Tall grass pushes open a hinged flap at the front of a flail mower's hood. The flap must fall shut by its own weight, so it may not swing past a right angle. Two of these parts, 600 mm apart, end the swing.

Seen along the hinge axis:
- The flap is welded to a steel tube, 16 mm outside, that turns about the axis.
- The hood's sloping lip is a flat 4 mm plate. Its face lies 10 mm from the axis and is flat for 30 mm above it.
- At exactly 90 degrees of opening the part must rest on that face.

A hand may force the open flap with 200 N at its free edge, 88 mm from the axis. Stones, sap and wet cuttings fly about. The year's quantity is 800.

The stop has to turn with the flap and land on the lip, so it is a small heel on the hinge tube. It is 4 mm S235, laser cut with a round seat that fits the 16 mm tube, and welded there.

Its straight rear edge lies 10 mm from the axis, the same distance as the lip's face. After a quarter turn the two are parallel and the edge lands flat.

The heel reaches 22 mm from the axis, within the 30 mm of flat lip. A longer heel lowers the force: 200 N × 88 mm over a lever of 20 mm is 880 N, and a hand at one end of the flap can put nearly all of it on one stop. At the top of the tube the heel is 16 mm wide, and bending there is 880 × 12 / 171 mm³, about 62 MPa, where S235 yields at 235. Toward its tip it narrows to 6 mm, as the moment falls off.

The model, in build123d:

```python
"""Flap stop. Its rear edge lies on the hood's lip when the flap has swung through a right angle."""

import math
from build123d import *

WALL = 4  # thickness of the heel
SHEET = 2  # thickness of the flap, which lies between tube and lip when shut
FLAP_TUBE = 16
FLAP_STOP_L = 22
CUT_OUT = Mode.SUBTRACT


def outline(points):
    """A face through points (x, y); a third number rounds that corner."""
    spots, ends = [Vector(*p[:2]) for p in points], []
    for k, p in enumerate(points):
        a, b = (spots[k - 1] - spots[k]).normalized(), (spots[(k + 1) % len(spots)] - spots[k]).normalized()
        r, half = p[2] if len(p) > 2 else 0, math.radians(a.get_angle(b)) / 2
        back = r / math.tan(half)
        ends.append((spots[k] + a * back, spots[k] + (a + b).normalized() * (r / math.sin(half) - r) if r else None, spots[k] + b * back))
    edges = []
    for k, (start, crown, end) in enumerate(ends):
        if (start - ends[k - 1][2]).length > 1e-6:
            edges.append(Edge.make_line(ends[k - 1][2], start))
        if crown is not None:
            edges.append(Edge.make_three_point_arc(start, crown, end))
    return Face(Wire(edges))


def holes(d, spots):
    with Locations(*spots):
        Circle(d / 2, mode=CUT_OUT)


rear = -SHEET - FLAP_TUBE / 2
with BuildPart() as stop:
    with BuildSketch(Plane.XZ):
        add(outline([(rear, 1), (FLAP_TUBE / 2 - 2, 1), (FLAP_TUBE / 2 - 2, 8), (rear + 6, FLAP_STOP_L, 2), (rear, FLAP_STOP_L, 2)]))
        holes(FLAP_TUBE, [(0, 0)])
    extrude(amount=WALL / 2, both=True)

result = stop.part
```
